Where a drone's removable wing meets the body, the foam needs a hard face. One such face is wanted on each side, so 1,000 a year.

Datum: leading edge and chord plane of the joint, in mm. The joint is slanted 4.5° to the tubes that cross it.

- Outline: the wing's section, chord 245. At 0, 1, 4, 10, 20, 33, 50, 65, 77, 88 and 100% of the chord it rises 0, 1.5, 3.2, 4.9, 6.2, 6.6, 6.0, 4.75, 3.22, 1.68, 0% and falls 0, 1.1, 2.1, 2.9, 3.3, 3.3, 2.9, 2.2, 1.5, 0.8, 0%. Both are thickened smoothly to a 3 mm trailing edge.
- Seat for it on the body: the flat end of a foam stub of the same section, 3.05 short of the joint. The plate's edge stays exposed.
- Tubes glued through it: 12 at 70.3 back, 3 up; 8 at 160.6 back, 2 up.
- A wing plug, 5 × 11, passes at 100 back, 3 up.
- A locking tongue, 14 wide and 3 thick, slides through at 133.5 back, on the chord plane.
- Wing lift: 52 N.

Wing lift reaches the body through the tubes. In foam a tube would slowly widen its hole. In 3 mm plywood, 52 N on the 12 mm tube is 52 / (12 × 3) = 1.4 MPa, which the wood bears easily. Laser cutting follows the wing's curve exactly, so the joint closes flush, and the same piece turned over serves the other side.

The tubes cross at 4.5°, so over 3 mm of thickness they drift sideways by 0.24 mm. I add that and 0.3 mm of play, which makes the holes 12.54 and 8.54 mm.

The tongue has to slide each time the wing is fitted. Its slot is 14.8 × 3.6 mm, looser in height than a glued joint would be. The plug's window is 16 × 9 mm with rounded corners, enough to pass the plug on its lead. A further slot, 38 × 11 mm, lies ahead of the main tube.

The part in CadQuery (millimetres):

```python
"""Side plate."""

import math
import cadquery as cq

CUT_PLAY = 0.15
ROOT_SKEW = 4.5
CHORD_STEPS = (0, 1, 4, 10, 20, 33, 50, 65, 77, 88, 100)
WING_TOP = (0, 1.5, 3.2, 4.9, 6.2, 6.6, 6.0, 4.75, 3.22, 1.68, 0)
WING_BOTTOM = (0, 1.1, 2.1, 2.9, 3.3, 3.3, 2.9, 2.2, 1.5, 0.8, 0)
EDGE = 3
SPARS = ((70, 3, 12, 640), (160, 2, 8, 384))  # y, z, diameter at the root, outer end
PORT_Y, PORT_Z, PORT_W, PORT_H = 100, 3, 16, 9  # the wing's plug passes through here on its lead
LOCK_Y = 133
LOCK_W = 14
PLY = 3


def sin(degrees):
    return math.sin(math.radians(degrees))


def cos(degrees):
    return math.cos(math.radians(degrees))


def tan(degrees):
    return math.tan(math.radians(degrees))


def aerofoil(nose, tail, top, bottom):
    chord = tail - nose
    upper, lower = ([(nose + chord * u / 100, way * (chord * h / 100 + EDGE / 2 * (1 - (1 - u / 100) ** 4))) for u, h in zip(CHORD_STEPS, heights)]
                    for heights, way in ((top, 1), (bottom, -1)))
    marks = [u ** 0.65 for u in CHORD_STEPS]
    return (
        cq.Workplane("XY")
        .spline(upper[::-1] + lower[1:], parameters=[-m for m in marks[::-1]] + marks[1:])
        .close()
    )


offset = -PLY / 2

along = lambda y: (y - offset * sin(ROOT_SKEW)) / cos(ROOT_SKEW)
skew = PLY * tan(ROOT_SKEW) + 2 * CUT_PLAY

profile = aerofoil(0, along(244), WING_TOP, WING_BOTTOM)
for y, z, d, _ in SPARS:
    profile = profile.pushPoints([(along(y), z)]).circle((d + skew) / 2)
plate = (
    profile
    .pushPoints([(along(LOCK_Y), 0)])
    .rect(LOCK_W + skew + 0.3, PLY + CUT_PLAY * (2 if offset > 0 else 4))
    .pushPoints([(along(36), 3)])
    .slot2D(38, 11)
    .extrude(PLY / 2, both=True)
)

port = (
    cq.Workplane("XY")
    .box(PORT_W, PORT_H, 2 * PLY)
    .edges("|Z")
    .fillet(2)
    .translate((along(PORT_Y), PORT_Z, 0))
)

result = plate.cut(port)
```
